This axle turns with an undriven wheel of a pallet shuttle, overhung outside the chassis, and 800 are needed a year. Measured from the outer face of the chassis plate, an outer bearing of 25 mm bore lies from 0 to 15 mm inward and an inner one, also of 25 mm bore, from 145 to 157 mm inward; outward, a wheel with a 20 mm bore, a 6 mm keyway and a 31 mm long seat bears on the outer bearing's inner ring, and a block, which is bolted in after the axle and lifts out before the axle is drawn, stands 12.5 mm from the axle's centre line between 32 and 91 mm inward. The wheel carries up to 5.9 kN, 25 mm outside the plate's face, as reversed bending at every turn, and the axle must slide in from outside with both bearings already on it.

Rotating bending governs. The weakest place is the root of the 20 mm wheel seat: 5.9 kN x 26 mm over 785 mm³ gives 195 MPa. 42CrMo4 bears that, with an estimated fatigue limit of 219 MPa, provided the root is not sharp. It gets a 1 mm radius, placed 1 mm inside the outer bearing's edge, so the wheel can still seat flat on the bearing ring.

Between the bearings the body is 30 mm thick, and its ends are the shoulders that both inner rings are pressed against. Beside the block it is necked to 22 mm, which leaves 1.5 mm of air; the full 30 mm would foul the block.

Each end has an M8 thread, and stops 0.5 mm short, so that a washer clamps the wheel or the inner ring and not the axle. The axle is turned from bar, its key seat milled and its seats ground.

The part in build123d (millimetres):

```python
"""Idle axle. z runs outward from the middle of the shuttle; the outer face of the chassis plate is at z = 374."""

from dataclasses import dataclass
from build123d import *

END_SEAM_Y = 364
SIDE_T = 20
SIDE_Y = END_SEAM_Y - SIDE_T / 2
INNER_Y = 217
SIDE_OUT = SIDE_Y + SIDE_T
BEARING_W = 15
SMALL_W = 12
TIGHT_D = 25.01
BODY_D, NOSE_D, WHEEL_BORE, HUB_FIT, LEAD = 30, 22, 20, 0.02, 0.5  # diameters of the body, of its neck and of the wheel's bore; the wheel's play; the lead-ins
WAIST_Y, WAIST_RAMP = (275, 347), 10  # an axle is NOSE_D thick where it passes a guide block
WHEEL_SEAT = 31
WHEEL_SEAT_R = 1  # the radius at the root of a wheel's seat; it lies under the edge of the bearing, clear of the wheel
KEYS = {"Nose key": (6, 6, 22), "Coupling key": (6, 6, 18), "Drive key": (6, 6, 28), "Gear key": (8, 7, 18), "Crank key": (8, 7, 25), "Output key": (8, 7, 63), "Lift key": (12, 8, 36)}  # DIN 6885 A
KEY_SINK = {6: 3.5, 8: 4, 12: 5}
THREADS = {3: (0.5, 2.5, 3.4), 4: (0.7, 3.3, 4.5), 5: (0.8, 4.2, 5.5), 6: (1, 5, 6.6), 8: (1.25, 6.8, 9), 10: (1.5, 8.5, 11)}  # pitch, tap drill, clearance
UP = (0, 0, 1)
DOWN = (0, 0, -1)


@dataclass(frozen=True)
class Holes:
    """Like holes: what they are for, their mouths, the way that the drill goes, and their sizes."""
    name: str
    at: list
    along: tuple
    d: float
    depth: float
    through: bool = True
    tap: float = 0
    tap_depth: float = 0
    pitch: float = 0
    countersink: float = 0
    counterbore: tuple = ()
    ream: bool = False


def tapped(name, size, depth, at, along=DOWN):
    pitch, core, _ = THREADS[size]
    return Holes(name, at, along, core, depth + 3 * pitch, False, size, depth, pitch)


def half_section(points):
    """The outline of a round piece, as (radius, z)."""
    with BuildSketch(Plane.XZ) as section:
        Polygon(*points, align=None)
    return section.sketch


def mouths(holes):
    """Where the screws of these holes sit, in the piece."""
    return [Location(Plane(at, z_dir=-Vector(holes.along))) for at in holes.at]


def drill(*sets):
    """Cuts the holes into the piece that is being built."""
    for holes in sets:
        r, wall = holes.d / 2, []
        if holes.countersink:
            wall = [(holes.countersink / 2, 1), (holes.countersink / 2, 0), (r, r - holes.countersink / 2)]
        elif holes.counterbore:
            wall = [(holes.counterbore[0] / 2, 1), (holes.counterbore[0] / 2, -holes.counterbore[1]), (r, -holes.counterbore[1])]
        elif holes.tap and not holes.through:
            wall = [(holes.tap / 2, 1), (holes.tap / 2, -holes.tap_depth), (r, -holes.tap_depth)]
        else:
            r = (holes.tap or holes.d) / 2
            wall = [(r, 1)]
        tip = holes.depth + (0 if holes.through else 0.6 * r)
        section = Face(Wire.make_polygon([(u, 0, w) for u, w in [(0, 1), *wall, (r, -holes.depth), (0, -tip)]]))
        with Locations(*mouths(holes)):
            add(Solid.revolve(section, 360, Axis.Z), mode=Mode.SUBTRACT)


def keyseat(d, z, key):
    """The seat of a key in a shaft of diameter d, facing +X."""
    w, _, length = KEYS[key]
    with BuildSketch(Plane.YZ.offset(d / 2 - KEY_SINK[w])) as seat:
        with Locations((0, z)):
            SlotOverall(length, w, rotation=90)
    return seat.sketch


WHEEL_FIT = WHEEL_BORE - HUB_FIT
SEAT_Y = SIDE_OUT - BEARING_W
AXLE_END = SIDE_OUT + WHEEL_SEAT - 0.5
END_TAP = 16


def stepped(steps):
    """The outline of a shaft from (diameter, from, to), with a lead-in on the end of each step."""
    points = []
    for k, (d, z0, z1) in enumerate(steps):
        before, after = steps[k - 1][0] if k else 0, steps[k + 1][0] if k + 1 < len(steps) else 0
        points += [(d / 2 - LEAD, z0), (d / 2, z0 + LEAD)] if d - before > 1 else [(d / 2, z0)]
        points += [(d / 2, z1 - LEAD), (d / 2 - LEAD, z1)] if d - after > 1 else [(d / 2, z1)]
    return points


def shaft_section(steps, radii=()):
    """radii: (z, radius) for each shoulder whose root is rounded."""
    with BuildSketch(Plane.XZ) as section:
        Polygon((0, steps[0][1]), *stepped(steps), (0, steps[-1][2]), align=None)
        for z, radius in radii:
            fillet(section.vertices().sort_by_distance((min(d for d, *ends in steps if z in ends) / 2, z))[0], radius)
    return section.sketch


ROOT_Y = SIDE_OUT - WHEEL_SEAT_R
STUB, STUB_RADII = [(BODY_D, INNER_Y + SMALL_W, SEAT_Y), (TIGHT_D, SEAT_Y, ROOT_Y), (WHEEL_FIT, ROOT_Y, AXLE_END)], [(ROOT_Y, WHEEL_SEAT_R)]
IDLE_AXLE = [(TIGHT_D, INNER_Y + 0.5, INNER_Y + SMALL_W), *STUB]
WAIST = [(BODY_D / 2, WAIST_Y[1] + WAIST_RAMP), (NOSE_D / 2, WAIST_Y[1]), (NOSE_D / 2, WAIST_Y[0]), (BODY_D / 2, WAIST_Y[0] - WAIST_RAMP)]
WHEEL_TAP, IDLE_TAP = tapped("end screw", 8, END_TAP, [(0, 0, AXLE_END)]), tapped("end screw", 8, END_TAP, [(0, 0, IDLE_AXLE[0][1])], UP)
WHEEL_KEY = (WHEEL_BORE, SIDE_OUT + WHEEL_SEAT / 2, "Nose key")
IDLE_KEYS = [WHEEL_KEY]
steps = IDLE_AXLE
keys = IDLE_KEYS
holes = [WHEEL_TAP, IDLE_TAP]
waist = WAIST
radii = STUB_RADII

with BuildPart() as turned:
    revolve(shaft_section(steps, radii), Axis.Z)
    if waist:
        revolve(half_section(waist), Axis.Z, mode=Mode.SUBTRACT)
    for seat in keys:
        extrude(keyseat(*seat), 6, mode=Mode.SUBTRACT)
    drill(*holes)

result = turned.part
```
